This seal keeps dust out of the joint under a motor's terminal box. Measure rearward from the front edge of its groove, and sideways from the groove's centreline.

The floor that the seal may use is 29.4 mm wide, with 3 mm corners at the front. It lies 1.2 mm below the box, which is screwed down metal to metal. Inside it stands an island from 8 mm left to 9.7 mm right, and from 5 mm to 30.8 mm back. There a second piece takes over, flush with the groove's floor and without an island, and ends at 41.3 mm. The box walls that press on the seal are 2 mm wide at the narrowest. A plug of 15 mm (across) by 5 mm passes down through the seal, centred 35.5 mm back and 2.5 mm to the left.

The metal can reach 120 °C. We build 4,000 motors a year, with one seal each.

The seal has to bridge a joint between two pieces, so it is one closed frame of soft sheet. Silicone stands the 120 °C, and a flat frame can be die-cut.

The sheet is 1.5 mm thick. In the 1.2 mm groove it is squeezed by 20%, and the metal contact is meant to set that squeeze, not the screws.

The outline is 41 x 29 mm, which leaves 0.2 mm at each side of the floor. The window is 34.5 x 22.5 mm. It clears the island by 1.2 mm at the front and 1.3 mm at the right, and the plug by 0.3 mm at the rear. The frame is 3 mm wide at the rear and the left, where the plug needs the room, and 3.5 mm at the front and the right. It is wider than the 2 mm box walls everywhere, so a small shift in fitting does no harm.

The island limits the frame's width at the front. Silicone keeps its volume when squeezed, and it has only the 5 x 1.2 = 6 mm² between the island and the groove's front edge to go into. A 4.2 mm frame would bring 4.2 x 1.5 = 6.3 mm², and could hold the metal faces apart. At 3.5 mm, the frame takes up 3.5 x 1.5 = 5.25 mm² of the 6 mm². The floor beside the island is 5 mm wide at the right too, so the frame has the same width there.

CAD program (FreeCAD, mm):

```python
"""Box gasket. x runs forward, with the groove's front edge at x = -53.2; y runs to the right from the groove's centreline, as seen from the front."""

import FreeCAD as App
import Part
from FreeCAD import Vector

SHIELD_REAR = -94.5
DECK_X = (-21.3, 14.7)
GASKET_THICK, GASKET_FRONT, GASKET_HALF, GASKET_CORNER = 1.5, -53.5, 14.5, 3.2


def rectangle(x0, x1, y0, y1, radius):
    panel = Part.makeBox(x1 - x0, y1 - y0, GASKET_THICK, Vector(x0, y0, 0))
    corners = [e for e in panel.Edges if abs(e.CenterOfMass.z - GASKET_THICK / 2) < 1e-6]
    return panel.makeFillet(radius, corners)


SEAT_HALF = DECK_X[1]
SEAT_FRONT = GASKET_FRONT + 0.3
SEAT_WIDE = 5
GASKET_OUTLINE = (SHIELD_REAR, GASKET_FRONT, -GASKET_HALF, GASKET_HALF, GASKET_CORNER)
# Leaves the frame 3.5 wide at the front and the right, so that it has room to spread beside the island when squeezed
GASKET_WINDOW = (SHIELD_REAR + 3, SEAT_FRONT - SEAT_WIDE + 1.2, 3 - GASKET_HALF, SEAT_HALF - SEAT_WIDE + 1.3, 1)

gasket = rectangle(*GASKET_OUTLINE).cut(rectangle(*GASKET_WINDOW))

result = gasket
Part.show(result)
```
